Two stops keep a robot's battery from sliding lengthwise: one at each end of the pack, 6,000 a year. Take the steel floor plate's top as z = 0; the plate is 8 thick and can be tapped. The pack hangs below it, from z -12 to -70, is 390 long nominally and weighs 4.5 kg. Packs vary by a few millimetres in length. A foam pad, 36 wide and 20 high, goes between stop and pack and is 4 thick when squeezed. At each end the plate has an opening 44 wide and 17 long, centred 199 from the pack's middle. Leads leave the rear end 29 or more to each side of the middle. At the front, only the space above the pack is free for fixing; at the rear, only the space beyond it. The worst jolt is a hard docking at 6 m/s², or 27 N. Fitters remove the rear stop from above, with the robot standing.

The stop has to be fixed from above and act below, so it is an angle that hangs through the plate's opening. Its foot lies on top and its leg reaches 38 down, which overlaps the pack by 26.

It is laser-cut from 3 mm S235, bent once and zinc plated. The pad presses about 26 below the plate's top: 27 N x 26 mm / (40 x 3²/6) = 12 MPa, so the sheet is stiff rather than highly stressed. A width of 40 passes the opening, backs the whole pad and stays clear of the leads.

Two slots in the foot take M5 screws and let the stop move by 5, which takes up the pack's scatter in length.

The leg is flat on both faces. At the front the foot points back over the pack, and at the rear it points away, so one piece serves both ends.

The part in build123d (millimetres):

```python
"""Battery stop. Reaches down through the plate. Origin: on the plate, over the outer face of its leg."""

import math
from build123d import *

BATTERY_STOP_SIZE = (40, 32, 38)
BATTERY_STOP_T = 3
BATTERY_STOP_HOLES = (22, 21)
BATTERY_STOP_SLIDE = 5
CUT = Mode.SUBTRACT


def at_x(x):
    """Sketch plane with (y, z); it extrudes toward +x."""
    return Plane.YZ.offset(x)


def both(half):
    return (-half, half)


def folded(plane, points, t, radius=None):
    """The section of a sheet, t thick, that is bent along this middle line; the inside radius is t unless given."""
    radius, line = radius or t, [Vector(p) for p in points]
    ways = [(b - a).normalized() for a, b in zip(line, line[1:])]
    turns = list(zip([ways[0], *ways], [*ways, ways[-1]]))
    mitres = [(a + b).rotate(Axis.Z, 90) * (t / 2 / (1 + a.dot(b))) for a, b in turns]
    with BuildSketch(plane) as section:
        Polygon(*[p - m for p, m in zip(line, mitres)], *[p + m for p, m in zip(line, mitres)][::-1], align=None)
        for p, m, (a, b) in list(zip(line, mitres, turns))[1:-1]:
            inward = m * math.copysign(1, a.cross(b).Z)
            fillet(section.vertices().sort_by_distance(p + inward)[0], radius)
            fillet(section.vertices().sort_by_distance(p - inward)[0], radius + t)
    return section.sketch


def grid(us, vs):
    return [(u, v) for u in us for v in vs]


BATTERY_STOP_SEATS = grid(both(BATTERY_STOP_HOLES[0] / 2), BATTERY_STOP_HOLES[1:])
CLEARANCE = {2.9: 3.2, 3: 3.4, 4: 4.5, 5: 5.5, 6: 6.6}  # ISO 273, medium

t, (w, foot, drop) = BATTERY_STOP_T, BATTERY_STOP_SIZE
with BuildPart() as stop:
    extrude(folded(at_x(0), [(foot, t / 2), (t / 2, t / 2), (t / 2, -drop)], t), w / 2, both=True)
    fillet(stop.edges().filter_by(Axis.Y).group_by(Axis.Z)[0] + stop.edges().filter_by(Axis.Z).group_by(Axis.Y)[-1], 4)
    with BuildSketch(), Locations(*BATTERY_STOP_SEATS):
        SlotCenterToCenter(BATTERY_STOP_SLIDE, CLEARANCE[5], rotation=90)
    extrude(amount=t, mode=CUT)

result = stop.part
```
